Needed: one of the two long walls of a grapple's valve housing, 150 a year. It carries load from a bolted flange down to a slewing ring. Datum: the top of the base, at the slew axis; x runs along the wall.

- The base is a round plate of 730 mm diameter. The wall's outer face stands 190 mm from its centre.
- The flange's underside is 373 mm up and runs from x = -304 to +388.
- Cross walls meet the inner face, with their outer faces at x = ±285.
- A valve port faces the wall at x = -205, 35 mm up. Its hose elbow has a 32 mm hexagon nut and is fitted and tightened from outside.
- A hose clamp needs plain wall round x = 245, 269 mm up.
- The wall takes half of a 60 kN m moment in its own plane.

This wall joins a wide flange to a narrower round base and lets one hose out. It is a single laser-cut profile in 20 mm S355, with no bends.

The foot is 590 mm long. The base's chord at the outer face is 623 mm, so about 17 mm of base remains beyond each end. The top follows the flange from -304 to +388, which gives the lopsided slope.

The hose window is 120 x 80 mm, centred at x = -165 and 56 mm up. It starts 20 mm to the left of the port's axis, just enough for the nut's corners at 18.5 mm. It runs on 100 mm to the other side, which leaves room for a spanner.

The window makes the weakest section. There, 30 kN m gives about 37 MPa, so strength does not set the thickness. I keep 20 mm so that the ring has a stiff seat. The clamp's area stays plain.

The model, in FreeCAD:

```python
"""Rear wall, drawn lying flat: x runs along the wall from the slew axis, y is the height above the base, and z goes inward from the outer face at z = 0."""

import FreeCAD as App
import Part
from FreeCAD import Vector

HEAD_X = 42  # the flange's middle lies this far towards +x from the slew axis
WALL_T = 20
WALL_H = 373
WALL_FOOT = 590
FLANGE_L = 692
HOSE_WINDOW, HOSE_WINDOW_AT = (120, 80), (-165, 56)

outline = Part.makePolygon([
    Vector(-WALL_FOOT / 2, 0, 0),
    Vector(WALL_FOOT / 2, 0, 0),
    Vector(HEAD_X + FLANGE_L / 2, WALL_H, 0),
    Vector(HEAD_X - FLANGE_L / 2, WALL_H, 0),
    Vector(-WALL_FOOT / 2, 0, 0),
])
wall = Part.Face(outline).extrude(Vector(0, 0, WALL_T))

window = Part.makeBox(
    HOSE_WINDOW[0], HOSE_WINDOW[1], WALL_T,
    Vector(HOSE_WINDOW_AT[0] - HOSE_WINDOW[0] / 2, HOSE_WINDOW_AT[1] - HOSE_WINDOW[1] / 2, 0),
)
window = window.makeFillet(12, [e for e in window.Edges if e.BoundBox.ZLength > WALL_T / 2])

result = wall.cut(window)
Part.show(result)
```
